This part, made 200 times a year, is the wall and floor of a well in which a robot lights and snuffs a mugwort burner. It hangs under an aluminium rim with a lower face from 118 to 142 mm in diameter and four M3 threads on a 133 mm circle, and its edge also squeezes a gasket that reaches out to 152 mm; a sprung plate 121.2 mm across starts with its face level with the rim's lower face and slides down 65.4 mm, on a spring 32 mm across and 94 mm long as fitted, whose upper end bears 6 mm below that face. An igniter with an M12 stem is clamped through the middle of the floor between 24 mm washers, with its rod's tip, at 1,100 °C, 90.6 mm above the floor; the spring presses with up to 55 N, and smoke and tar collect inside.

Heat, tar and cleaning call for stainless steel, and a round cup with a flange is a natural piece to spin. I use 0.8 mm 304 sheet: at 200 a year, spinning needs only a simple former.

The spring settles the depth. It is 94 mm long as fitted and bears 6 mm under the plate's face, so the floor lies 100 mm below the flange. The igniter's tip then ends 94 − 90.6 = 3.4 mm under the plate's web and cannot touch it at rest.

The bore is 122 mm, which guides the 121.2 mm plate with 0.4 mm of play on each side. It also keeps the wall 59 mm from the 4 mm glowing rod.

The flange is 152 mm across, to cover the gasket, and has four 3.4 mm holes for the screws. A 12.5 mm hole in the floor takes the igniter's stem. The floor meets the wall in a 3 mm inside radius, which spins without thinning sharply and wipes clean.

The part in CadQuery (millimetres):

```python
"""Well liner."""

import cadquery as cq

SPUN = 0.8
WELL_RING = 133
WELL_FLANGE = 152
WELL_DEPTH = 100
LINER_D = 122
CLEAR = {2.5: 2.9, 3: 3.4, 4: 4.5, 5: 5.5, 6: 6.6, 8: 9}


def spun_section(hole, d, depth, flange):
    """A spun cup, mouth up: its inside floor lies at z = 0, and the top of its flange at depth."""
    t, r = SPUN, 3
    return (
        cq.Workplane("XZ")
        .moveTo(hole / 2, 0)
        .lineTo(d / 2 - r, 0)
        .tangentArcPoint((r, r))
        .lineTo(d / 2, depth - 1.5 - t)
        .tangentArcPoint((1.5 + t, 1.5 + t))
        .lineTo(flange / 2, depth)
        .lineTo(flange / 2, depth - t)
        .lineTo(d / 2 + t + 1.5, depth - t)
        .tangentArcPoint((-1.5, -1.5))
        .lineTo(d / 2 + t, r)
        .tangentArcPoint((-r - t, -r - t))
        .lineTo(hole / 2, -t)
        .close()
    )


WELL_SHAPE = (12.5, LINER_D, WELL_DEPTH, WELL_FLANGE)
section = spun_section(*WELL_SHAPE)

result = (
    section.revolve(360, (0, 0), (0, 1))
    .faces(">Z")
    .workplane(origin=(0, 0, WELL_DEPTH))
    .polarArray(WELL_RING / 2, 45, 360, 4)
    .hole(CLEAR[3])
)
```
